Three sliding contacts carry live, neutral and ground across the turning joint of a plug. One design should serve all three: 1,500,000 a year.

- Each is welded to a flat brass seat with a peg 2.4 mm across and 0.5 high, 11.6 mm from the turning axis. It can be set at any angle round the peg.
- The tracks face the seats at a distance of 4.2 mm. Bare widths, as radii: 11.7 to 15.0, 6.5 to 9.9, and a centre disc out to 3.85.
- The distance shrinks by up to 0.4 mm whenever the plug is pushed in.
- Force at rest between 1.5 and 6 N, towards the top of that range, because it also holds the plug's angle.
- 15 A continuous. The track turns either way without end.

A long leaf is soft enough to keep its force while the gap changes. I use 0.5 mm phosphor bronze, formed in a progressive die and silver plated.

The contact ridge lies 14.4 mm from the peg. Set past the axis, it meets the centre disc at r 2.8 (14.4 - 11.6), and turned about the peg it reaches the other two tracks. A reach of 8.8 would also find r 2.8, but with 6.4 mm of free leaf in place of 12 it would be over six times as stiff.

The leaf tapers from 5.2 to 3 mm and is bowed to follow its track. Its end is a rounded ridge, which slides both ways.

The shape given is the working one. The die forms the leaf 0.6 mm higher: at 8 N/mm that gives 4.8 N at rest, and 8 N and some 470 MPa with the plug pushed in. Formed 0.75 mm higher, it would give about 6 N at rest, right at the limit, and with the usual scatter in thickness and forming about half the springs would be over it. At the extra 0.4 mm it would reach 9 N and some 540 MPa, near its elastic limit, where a slight set is possible.

CAD program (CadQuery, mm):

```python
"""Contact spring in its working shape; the die forms the leaf 0.6 mm higher.

The origin is the peg's centre on the face of the seat, not the turning axis; Z points to the tracks.
FOOT_Z and RING_Z are the heights of seat and tracks in the plug; only their difference counts here.
"""

from math import copysign, cos, radians, sin, tan
import cadquery as cq

FOOT_Z = 2.8
PEG_HOLE = 2.5
SPRING_T = 0.5
SPRING_R = 1
SPRING_W = 5.2
SPRING_TIP = 3
SPRING_L, SPRING_BOW, SPRING_FLAT, SPRING_SLOPE, SPRING_RAMP, SPRING_NOSE = 14.4, 36, 2.4, 10, 45, 35
RING_Z = 7


def polar(length, angle):
    """Vector of a length at an angle in degrees."""
    return cq.Vector(length * cos(radians(angle)), length * sin(radians(angle)), 0)


def bent_strip(start, heading, steps, thickness, radius):
    """Section of a strip that runs through steps of (straight length, bend angle)."""
    at, half = cq.Vector(*start), thickness / 2
    first = [at + polar(side, heading + 90) for side in (-half, half)]
    lower, upper = [], []
    for length, angle in steps:
        at = at + polar(length, heading)
        if angle:
            bend = copysign(radius + half, angle)
            centre = at + polar(bend, heading + 90)
            for arcs, side in ((lower, -half), (upper, half)):
                arcs.append([centre - polar(bend - side, heading + turn + 90) for turn in (0, angle / 2, angle)])
            heading += angle
            at = centre - polar(bend, heading + 90)
    last = [at + polar(side, heading + 90) for side in (-half, half)]

    section = cq.Workplane("XZ").moveTo(first[0].x, first[0].y)
    for begin, middle, end in lower:
        section = section.lineTo(begin.x, begin.y).threePointArc(middle.toTuple()[:2], end.toTuple()[:2])
    section = section.lineTo(last[0].x, last[0].y).lineTo(last[1].x, last[1].y)
    for begin, middle, end in reversed(upper):
        section = section.lineTo(end.x, end.y).threePointArc(middle.toTuple()[:2], begin.toTuple()[:2])
    return section.lineTo(first[1].x, first[1].y).close()


def spring_steps():
    """Eye, rising leaf, ramp, and the ridge that slides on the ring."""
    slope, ramp, radius = radians(SPRING_SLOPE), radians(SPRING_RAMP), SPRING_R + SPRING_T / 2
    run, rise = SPRING_L - SPRING_FLAT - 2 * radius * sin(ramp), RING_Z - FOOT_Z - SPRING_T - 2 * radius * (1 - cos(ramp))
    leaf, climb = (run * sin(ramp) - rise * cos(ramp)) / sin(ramp - slope), (rise * cos(slope) - run * sin(slope)) / sin(ramp - slope)
    return [(SPRING_W + SPRING_FLAT, SPRING_SLOPE), (leaf, SPRING_RAMP - SPRING_SLOPE), (climb, -SPRING_RAMP - SPRING_NOSE), (SPRING_TIP, 0)]


def spring_plan(play):
    """A tapered leaf, bowed so that it follows its ring."""
    stations = [(cq.Vector(0, 0, 0), SPRING_BOW, SPRING_W),
                (cq.Vector(SPRING_L / 2, SPRING_L / 2 * tan(radians(SPRING_BOW / 2)), 0), 0, (SPRING_W + SPRING_TIP) / 2),
                (cq.Vector(SPRING_L, 0, 0), -SPRING_BOW, SPRING_TIP)]
    outer, inner, behind, ahead = ([(middle + polar(width / 2 + play, heading + side)).toTuple()[:2] for middle, heading, width in stations]
                                   for side in (90, -90, 180, 0))
    return (
        cq.Workplane("XY")
        .moveTo(*outer[0])
        .threePointArc(outer[1], outer[2])
        .threePointArc(ahead[-1], inner[2])
        .threePointArc(inner[1], inner[0])
        .threePointArc(behind[0], outer[0])
        .close()
    )


spring = bent_strip((-SPRING_W, SPRING_T / 2), 0, spring_steps(), SPRING_T, SPRING_R).extrude(SPRING_L, both=True)
plan = spring_plan(0).extrude(RING_Z)
peg_hole = cq.Workplane("XY").circle(PEG_HOLE / 2).extrude(RING_Z)

result = spring.intersect(plan.cut(peg_hole))
```
